- Closes the gap between a robot's neck and its torso covers. 40 a year.
- Datum: the neck's turning axis, and the metal floor round its base.
- The neck's skirt turns inside a radius of 52 mm. The collar has to go on from above, over the finished neck.
- The floor has M3 threads 58 mm either side of the axis.
- The torso covers leave an opening about 135 mm wide, from 64 ahead of the axis to 70 behind. Their surface there is some 36 mm above the floor at the sides, 8.5 in front and 30 behind, and should seem to run on.
- Two cables, 6.5 and 3.5 mm thick, come down behind the neck and need slack to turn 90 degrees either way.
- Bears nothing but a touch of the hand.

What is left between neck and covers is a narrow ring on a domed surface, low in front and high at the sides. I cut it out of the same dome as the covers, so that the surfaces line up, and sinter it in nylon: at 40 a year such a free form needs no mould. The gap to the covers is 0.3 mm. The skin is between 3 and 4 mm thick: its underside is the same dome, lowered by 3 mm, and set in by 1 for the steep front. The inner surface of the covers, carried on, would leave only about 1.5 at the sides and beside the cables' bay, where the dome flattens. The rear of the ring hangs there on two flat arms, 15 mm wide. A hand that presses its rear edge with 10 N bends each arm by 5 x 60 = 300 N mm. With the 1.7 mm that would be left beside the posts, that makes some 42 MPa, hardly less than sintered nylon bears; with 3 mm it makes 13 MPa.

The hole is 105 mm across, which clears the turning skirt by 0.5 mm and lets the collar drop over the neck.

Two 10 mm posts stand on the floor at 58 mm. Their inner sides are at 53, just outside the hole. Each is bored 6.2 mm from above and keeps 3 mm under the screw's head.

Behind, a 60 mm wide bay reaches 64 mm from the axis. It gives the cables room to swing and leaves a 6 mm bridge, so the ring stays closed.

The model, in build123d:

```python
"""Collar. It faces -y; the neck's turning axis stands at x = 0, y = -8, and the metal floor is z = 1135."""

import functools
import math
from bisect import bisect
from dataclasses import dataclass
from itertools import accumulate
from build123d import *

@dataclass(frozen=True)
class Module:
    """One size of joint module. Its mounting face is z = 0, the output points to +z and the bus socket to +x."""

    name: str
    od: float
    length: float  # mounting face to rear face
    plate: float  # thickness of the ring plate that it is screwed to
    pilot: float
    flange: float
    spigot: float  # on the output flange, centres the next link
    dowels: tuple  # through planet carrier, flange and link: diameter, length, circle, count
    seal: float  # outer diameter
    bearing: tuple  # crossed roller: bore, outer diameter, width, rollers' circle
    motor: tuple  # stator diameter, stack, end winding, stator bore, rotor bore
    gears: tuple  # slow and fast stage: outer diameter, module, teeth of the sun and of the ring
    torque: tuple  # motor's lasting; joint's rated and peak, N m
    amps: tuple  # at rated and at peak torque
    rpm: int
    mount: tuple  # screw patterns: thread, length, circle, count
    output: tuple
    ring: tuple
    rear: tuple
    rod: float  # length of the encoder rod
    pad: tuple  # radii of the thermal pad, over the driver's transistors
    flutes: int = 0  # along the drum
    boss: float = 0  # diameter of the bosses round the rear screws, if it has any

    @property
    def case(self):
        """Which housing and rear cover it takes."""
        return "Bossed" if self.boss else self.name

    @property
    def ratio(self):
        return round(math.prod(1 + ring / sun for _, _, sun, ring in self.gears))

    @property
    def board(self):
        """Radius of the driver board."""
        return self.od / 2 - BOARD_INSET

    @property
    def height(self):
        """Of the output face over the mounting face."""
        return self.plate + RUNNING_GAP

    @property
    def seat(self):
        """Depth of the face that the reducer is screwed to."""
        return LIP + self.bearing[2] + REGISTER

    @property
    def rotor_end(self):
        """Depth of the rotor's rear face."""
        return self.length - COVER_HEIGHT - ROTOR_ROOM

    @property
    def stack_front(self):
        """Depth of the stator's shoulder."""
        return self.rotor_end - ROTOR_TAIL - self.motor[1]


SMALL = Module("Small", 70, 52, 5, 44, 30, 6, (3, 20, 18, 2), 38, (25, 41, 8, 32.7), (60, 10, 4.5, 43, 34), ((42, 0.4, 18, 90), (30, 0.35, 18, 72)),
               (0.5, 14, 36), (5.5, 14), 130, (4, 12, 57, 4), (4, 20, 18, 4), (3, 10, 49, 4), (3, 12, 65, 4), 30, (11.5, 19.5))
RUNNING_GAP = 1  # between a ring plate and the link that turns over it
LIP = 2  # holds the output bearing
REGISTER = 2  # length of every centring spigot
ROTOR_TAIL = 3.5
ROTOR_ROOM = 5  # rotor to driver board
COVER_HEIGHT = 9
BOARD_INSET = 7
CLEARANCE = {2: 2.4, 2.5: 2.9, 3: 3.4, 4: 4.5, 5: 5.5, 6: 6.6, 8: 9, 10: 11}
SKIN = 3
TORSO_TOP = 1130
SHELL_WALL = 3
POST = 10
CHEST_ROWS = (  # height, half width, front, back, fullness
    (798, 115, 82, 82, 3.6), (830, 120, 88, 88, 3.6), (890, 130, 95, 92, 3.6), (970, 140, 100, 95, 3.6), (1040, 143, 102, 95, 3.6),
    (1095, 142, 96, 92, 3.6), (1135, 136, 79, 83, 3.5), (1156, 118, 58, 72, 3.2), (1169, 84, 32, 56, 2.8), (1175, 40, 10, 32, 2.4))
COLLAR_HALF, COLLAR_FRONT, COLLAR_BACK, COLLAR_HOLE, COLLAR_SCREWS = 66, 72, 62, 52.5, 58
NECK_Y = -8
NECK_Z = 1205


def section(x, y0, y1, z0, z1, n, mid, slope, side):
    """The outline across X at x: y0 to y1 wide at height mid, z0 to z1 high. n: 2 an ellipse, 3 full, 6 nearly square; (above, below) if they differ. Both halves lean in from mid by slope, the draft."""
    y, half, edges = (y0 + y1) / 2, (y1 - y0) / 2, []
    for high, power in zip((z1 - mid, z0 - mid), n if isinstance(n, tuple) else (n, n)):
        if abs(high) < 1e-6:
            edges.append(Edge.make_line((x, y1, mid), (x, y0, mid)))
            continue
        lean = min(slope * abs(high), 0.6 * half)
        turns = [k * math.pi / 400 for k in range(401)]
        rise = [abs(math.sin(t)) ** (2 / power) if 0 < k < 400 else 0 for k, t in enumerate(turns)]
        fine = [Vector(x, y + (half - lean * r) * math.copysign(abs(math.cos(t)) ** (2 / power), math.cos(t)), mid + high * r) for t, r in zip(turns, rise)]
        run = [0, *accumulate((b - a).length for a, b in zip(fine, fine[1:]))]
        spots = [(bisect(run, s := run[-1] * k / 12) - 1, s) for k in range(1, 12)]
        points = [fine[0], *(fine[i] + (fine[i + 1] - fine[i]) * ((s - run[i]) / (run[i + 1] - run[i])) for i, s in spots), fine[-1]]
        ways = [Vector(0, -lean, way * high).normalized() * (run[-1] / 12) for way in (1, -1)]
        edges.append(Edge.make_spline(points, ways, parameters=list(range(13)), scale=False))
    return Wire([edges[side < 0], Edge.make_line((x, y0, mid), (x, y1, mid))] if side else edges)


def rounded(s, depth, how):
    """Rows that close the end s over depth: a "dome", a barrel about "y" or "z" (which narrows at its tip, for draft), or "flat" with an edge of that radius."""
    x, y0, y1, z0, z1, n, mid = s
    y, out = (y0 + y1) / 2, []
    for f in (0.12, 0.2, 0.3, 0.4, 0.5, 0.6, 0.7, 0.8, 0.87, 0.93, 0.97, 0.99, 1):
        fy, fz = {"dome": (f, f), "y": (1, f), "z": (f, 1 - (1 - f) ** 4 * 1.3), "flat": (1, 1)}[how]
        edge = abs(depth) * (1 - f) * (how == "flat")
        out.append((x + depth * (1 - math.sqrt(1 - f * f)), y + (y0 - y) * fy + edge, y + (y1 - y) * fy - edge, mid + (z0 - mid) * fz + edge, mid + (z1 - mid) * fz - edge, n, mid))
    return out


def even(rows):
    """Rows at even steps, on curves that pass through the given ones and never overshoot them: a loft through uneven sections bulges."""
    flat = [(*r[:5], *(r[5] if isinstance(r[5], tuple) else (r[5], r[5])), r[6]) for r in rows]
    steps = [math.hypot(b[0] - a[0], max(abs(v - u) for u, v in zip(a[1:5], b[1:5]))) for a, b in zip(flat, flat[1:])]
    rates = [[(v - u) / h for u, v in zip(a, b)] for a, b, h in zip(flat, flat[1:], steps)]
    slopes = [rates[0], *([2 * p * q / (p + q) if p * q > 0 else 0 for p, q in zip(a, b)] for a, b in zip(rates, rates[1:])), rates[-1]]
    out, count = [], min(max(round(sum(steps) / 15), 20), 40)
    for i in range(count):
        s, k = i * sum(steps) / (count - 1), 0
        while k < len(steps) - 1 and s > steps[k]:
            s, k = s - steps[k], k + 1
        t, h = s / steps[k], steps[k]
        r = [(1 + 2 * t) * (1 - t) ** 2 * a + t * (1 - t) ** 2 * h * p + t * t * (3 - 2 * t) * b + t * t * (t - 1) * h * q for a, b, p, q in zip(flat[k], flat[k + 1], slopes[k], slopes[k + 1])]
        out.append((*r[:5], (r[5], r[6]), r[7]))
    return out


def laid(rows, wall, start, end, past):
    rows = [(*r[:5], r[5] if len(r) > 5 else 2.5, r[6] if len(r) > 6 else (r[3] + r[4]) / 2) for r in rows]
    if wall:
        slope = lambda k, i: (rows[min(k + 1, len(rows) - 1)][i] - rows[max(k - 1, 0)][i]) / (rows[min(k + 1, len(rows) - 1)][0] - rows[max(k - 1, 0)][0])
        rows = [(r[0], *(r[i] + wall * math.hypot(1, slope(k, i)) * (1 if i % 2 else -1) for i in range(1, 5)), *r[5:]) for k, r in enumerate(rows)]
    for way, how in ((1, start), (-1, end)):
        first, rest = (rows[0], rows[1:]) if way > 0 else (rows[-1], rows[-2::-1])
        first = (first[0] + way * (wall if how else -past * bool(wall)), *first[1:])
        rows = ((rounded(first, way * max(how[0] - wall, 1), how[1]) if how else [first]) + rest)[::way]
    return even(rows)


def body(rows, wall=0.0, start=None, end=None, side=0, past=1.0, draft=0.0, at=Plane.XY):
    """A smooth solid along X through rows (x, y0, y1, z0, z1, n, mid); n and mid may be left off; mid = z0 (a flat bottom) is for solid bodies with square or dome ends only.
    start, end: (depth, "dome", "y", "z" or "flat") closes that end inside the first or last x, round or with an edge radius, and the next row lies further in than depth; None cuts it square and leaves it open.
    With wall: the room inside, which runs past an open end. side: 1 or -1 gives only what lies above or below mid; a room then reaches 1 past it, so that a half shell is the one less the other. at: where X, Y and Z lie."""
    rows = [(*r[:6], r[6] - side * bool(wall)) for r in laid(rows, wall, start, end, past)]
    near = [(rows[max(k - 1, 0)], rows[min(k + 1, len(rows) - 1)]) for k in range(len(rows))]
    steep = [min(math.hypot(1, max(abs(b[1] - a[1]), abs(b[2] - a[2])) / (b[0] - a[0])), 4) for a, b in near]
    return Solid.make_loft([at * section(*r, math.tan(math.radians(draft)) * s, side) for r, s in zip(rows, steep)])


UPRIGHT = Plane((0, 0, 0), x_dir=(0, 0, 1), z_dir=(0, -1, 0))


@functools.cache
def upright(rows, wall=0.0, widest=0.0, **ends):
    """A body that is the same left and right, from rows (height, half width, front, back, fullness); it is widest at y = widest."""
    return body([(z, -half, half, -back, front, n, -widest) for z, half, front, back, n in rows], wall, at=UPRIGHT, **ends)


Z = Vector(0, 0, 1)


def outline(*points):
    with BuildSketch(mode=Mode.PRIVATE) as sketch:
        with BuildLine():
            Polyline(*points, close=True)
        make_face()
    return sketch.sketch


def window(x0, x1, y0, y1, corner=0.0):
    with BuildSketch(mode=Mode.PRIVATE) as sketch:
        with Locations(((x0 + x1) / 2, (y0 + y1) / 2)):
            RectangleRounded(abs(x1 - x0), abs(y1 - y0), corner) if corner else Rectangle(abs(x1 - x0), abs(y1 - y0))
    return sketch.sketch


def bored(places, *section):
    """Cuts a hole of the half section (radius, depth) down from each place."""
    cutter = Solid.revolve(Face(Wire.make_polygon([(0, 0, 0), *((r, 0, -depth) for r, depth in section), (0, 0, -section[-1][1])])), 360, Axis.Z)
    with Locations(*places):
        add(cutter, mode=Mode.SUBTRACT)


def drilled(places, d, depth):
    bored(places, (d / 2, 0), (d / 2, depth))


def counterbored(places, thread, d, sunk, depth):
    bored(places, (d / 2, 0), (d / 2, sunk), (CLEARANCE[thread] / 2, sunk), (CLEARANCE[thread] / 2, depth))


def rounded_outline(*corners):
    """A polygon from corners (x, y, radius)."""
    with BuildSketch(mode=Mode.PRIVATE) as sketch:
        add(outline(*(c[:2] for c in corners)))
        for x, y, radius in corners:
            if radius:
                fillet(sketch.vertices().sort_by_distance((x, y, 0))[0], radius)
    return sketch.sketch


def both_sides(*corners):
    """Corners on the +x side, in order, and their mirror images back again."""
    return (*corners, *((-c[0], *c[1:]) for c in reversed(corners)))


CHEST_END = {"start": (8, "flat")}


def collar_shape(grow):
    plan = rounded_outline(*both_sides((COLLAR_HALF - 9 + grow, -COLLAR_FRONT - grow, 22), (COLLAR_HALF + 2 + grow, NECK_Y, 60), (COLLAR_HALF - 6 + grow, COLLAR_BACK + grow, 30)))
    return Solid.extrude((Pos(0, 0, TORSO_TOP - 10) * plan).face(), 100 * Z)


seat = TORSO_TOP + SMALL.plate
with BuildPart() as part:
    # The room under the skin is the dome, lowered by the wall so that the flat sides keep it, and set in by 1 for the steep front
    add((upright(CHEST_ROWS, **CHEST_END) & collar_shape(0)) - Pos(0, 0, -SHELL_WALL) * upright(CHEST_ROWS, 1, **CHEST_END))
    for side in (1, -1):
        add(Pos(side * COLLAR_SCREWS, NECK_Y, seat) * Solid.make_cylinder(POST / 2, 60) & upright(CHEST_ROWS, SHELL_WALL / 2, **CHEST_END))
        counterbored([(side * COLLAR_SCREWS, NECK_Y, seat + 60)], 3, 6.2, 60 - SKIN, 60)
    drilled([(0, NECK_Y, NECK_Z)], 2 * COLLAR_HOLE, 100)
    extrude(window(-30, 30, 0, COLLAR_BACK - 6, 10), NECK_Z, mode=Mode.SUBTRACT)  # cable way

result = part.part
```
